An operator in gloves turns this knob to let trapped air out of a spray nozzle. It goes on the end of a valve screw made of glass-filled polypropylene, whose plain spigot is 6.6 mm across and stands 7 mm out of a flat cap face 19.5 mm in diameter. Turned in, the knob must stop on that face, because the stop sets the valve's spring for spraying. Two turns the other way lift it by 2 mm. It is only ever finger tight, and must never come off the screw. Pesticide and rain wet it daily. The nozzles use 32,000 a year.

The knob and its screw have to act as one piece, yet the knob can only go on after the screw is in its cap. I make it of the same glass-filled polypropylene as the spigot, so that the two can be welded, and no glue has to withstand pesticide.

The lower 4 mm of its bore narrow from 6.7 mm at the foot to 6.64 mm, and guide the knob onto the spigot. The top 3 mm are only 6.1 mm across. An ultrasonic weld needs an overlap of 0.2 to 0.3 mm on each side to melt, and this gives 0.25 mm; a bore that merely fitted the spigot would give none, and the knob could come off. For welding, the screw is turned out by one turn and held from inside the cap, and the knob is pressed down until its length of 7 mm ends flush with the spigot. Its foot then stays 1 mm clear of the cap and can't be welded to it. The foot is a flat disc of 16.6 mm that lands on the cap and forms the stop.

Six round ribs give a wet glove something to push against. They reach 19.2 mm across, just inside the cap's edge. Above the disc the knob narrows to a neck of 12 to 11 mm. Every outer side tapers upward, so it moulds in a plain two-part tool, parted at its seat.

The part in CadQuery (millimetres):

```python
"""Bleed knob. Welded on the screw; it seats on the cap when the valve is set for spraying."""

import cadquery as cq


def spin(profile):
    """Revolves a profile of (diameter, height) about z."""
    return (
        cq.Workplane("XZ")
        .polyline([(d / 2, z) for d, z in profile])
        .close()
        .revolve(360, (0, 0), (0, 1))
    )


def grip_ribs(count, d, rib, start, end, draft=1):
    return (
        cq.Workplane("XY", origin=(0, 0, start))
        .polarArray(d / 2, 180 / count, 360, count)
        .circle(rib / 2)
        .extrude(end - start, taper=draft)
    )


VALVE_ROOF = 28.6
BLEED_END = 35.6
BLEED_SPIGOT = 6.6
WELD_BORE, WELD_L = 6.1, 3  # the top of the bore overlaps the spigot by 0.25 on each side, which the weld melts

part = spin([(BLEED_SPIGOT + 0.1, 0), (16.6, 0), (16.4, 3.5), (12, 4), (11, BLEED_END - VALVE_ROOF),
             (WELD_BORE - 0.04, BLEED_END - VALVE_ROOF), (WELD_BORE, BLEED_END - VALVE_ROOF - WELD_L), (BLEED_SPIGOT + 0.04, BLEED_END - VALVE_ROOF - WELD_L)])
part = part.union(grip_ribs(6, 15.6, 3.6, 0, 3.4, 3))

result = part
```
